- 600 a year, for the left side of an autonomous pallet truck used indoors.
- It holds the charging contacts out from a flat steel side panel. Datum: the contacts' centre, 362 mm above the floor, x toward the forks.
- An insulating plate, 178 x 104 x 12 mm, lies on its face with four M5 screws at 150 x 87 mm. Only the front of that plate can be reached at assembly.
- Live parts behind the insulator: two 14 mm terminals at 22.5 mm above and below centre. Their lugs reach 22.5 mm further up and 28.5 mm back. Four live screws at 130 x 45 mm end just inside the insulator.
- Two 8 mm cables leave through an upright slot in the panel, 18 x 59 mm, its middle 18 mm above centre.
- A plastic cover's edge, up to 7.5 mm proud of the panel, slides up to 26 mm under the front end.
- A guard plate bears on the upper side.
- The charger presses with 100 N in all.

The load is small; the box is shaped by live metal, cables and a cover that must slide beneath it. One piece of 3 mm mild steel, folded on four sides, makes a stiff pan without tooling and welds to the panel.

The face is 180 x 158 mm, just larger than the insulator, with room above for the guard. A depth of 46 mm leaves 17.5 mm behind the lugs. That is too short for the cables to turn, but the lugs point straight at the slot, so they need not.

A 36 x 95 mm window lets terminals and lugs pass in one go and keeps steel 11 mm from the terminals' sides. Four 14 mm holes stand opposite the strip screws, so their live ends never face bare steel.

Over the front 35 mm the rim stops 10 mm short of the panel, which leaves at least 2.5 mm over the cover's edge. The insulator's screws go into self-clinching nuts in drilled holes, because the closed pan gives no access behind.

CAD program (build123d, mm):

```python
"""Dock box. Stands off the truck's left side and carries the charging strips; its face is at z = 0. The origin is level with the strips' centre; y points up, and z away from the panel."""

import math
from build123d import *

T3 = 3.04
CLINCH = {5: (6.4, 8.7, 2), 6: (8.7, 11, 4)}  # self-clinching nuts: hole, body, height
DOCK_X = (18, 198)
DOCK_Z = (305, 463)
DOCK_DEEP = 46
DOCK_GAP = 10
STRIP_PITCH = 45
STRIP_Z = 362
STRIP_HOLES = 65
INSULATOR_HOLES = (150, 87)
CABLE_LUG = (18, 2.5, 18)


def pan(top, rim, deep, t, radius):
    """A folded pan, open downward: its outer face is the polygon top at z = 0, and a flange runs from each edge to the polygon rim."""
    top, rim, count = [Vector(p) for p in top], [Vector(*p, -deep) for p in rim], len(top)
    along = [(top[(k + 1) % count] - top[k]).normalized() for k in range(count)]
    out = [Vector(a.Y, -a.X) for a in along]
    angles = [math.atan2(deep, (rim[k] - top[k]).dot(out[k])) for k in range(count)]
    back = [(radius + t) * math.tan(a / 2) for a in angles]
    flat = [top[k] - out[k] * back[k] + along[k] * ((back[k] * out[k].dot(out[k - 1]) - back[k - 1]) / along[k].dot(out[k - 1])) for k in range(count)]
    with BuildPart() as part:
        with BuildSketch():
            Polygon(*flat, align=None)
        extrude(amount=-t)
        for k in range(count):
            a, b = flat[k] + along[k], flat[(k + 1) % count] - along[k]
            hinge = Axis(a - Vector(0, 0, radius + t), along[k])
            revolve(Face(Wire.make_polygon([a, b, b - Vector(0, 0, t), a - Vector(0, 0, t)])), hinge, math.degrees(angles[k]))
            drop = out[k] * ((radius + t) * math.sin(angles[k])) - Vector(0, 0, (radius + t) * (1 - math.cos(angles[k])))
            gap = along[k] * (t + 0.2)
            flange = Face(Wire.make_polygon([a + drop, b + drop, rim[(k + 1) % count] - gap, rim[k] + gap]))
            extrude(flange, amount=t, dir=-out[k] * math.sin(angles[k]) - Vector(0, 0, math.cos(angles[k])))
    return part.part


def corners(x0, x1, y0, y1):
    return (x0, y0), (x1, y0), (x1, y1), (x0, y1)


def grid(dx, dy, z=0):
    return [Pos(sx * dx / 2, sy * dy / 2, z) for sx in (-1, 1) for sy in (-1, 1)]


half = (DOCK_X[1] - DOCK_X[0]) / 2
face = corners(-half, half, DOCK_Z[0] - STRIP_Z, DOCK_Z[1] - STRIP_Z)
with BuildPart() as box:
    add(pan(face, face, DOCK_DEEP, T3, T3))
    with Locations((-half, 0, -DOCK_DEEP)):
        Box(70, 400, 2 * DOCK_GAP, mode=Mode.SUBTRACT)  # the nose cover slides under it
    with Locations(*grid(*INSULATOR_HOLES)):
        Hole(CLINCH[5][0] / 2, 5)
    with BuildSketch():
        RectangleRounded(36, STRIP_PITCH + 2 * (CABLE_LUG[0] + 7), 12)
        with GridLocations(2 * STRIP_HOLES, STRIP_PITCH, 2, 2):
            Circle(7)
    extrude(amount=-T3, mode=Mode.SUBTRACT)

result = box.part
```
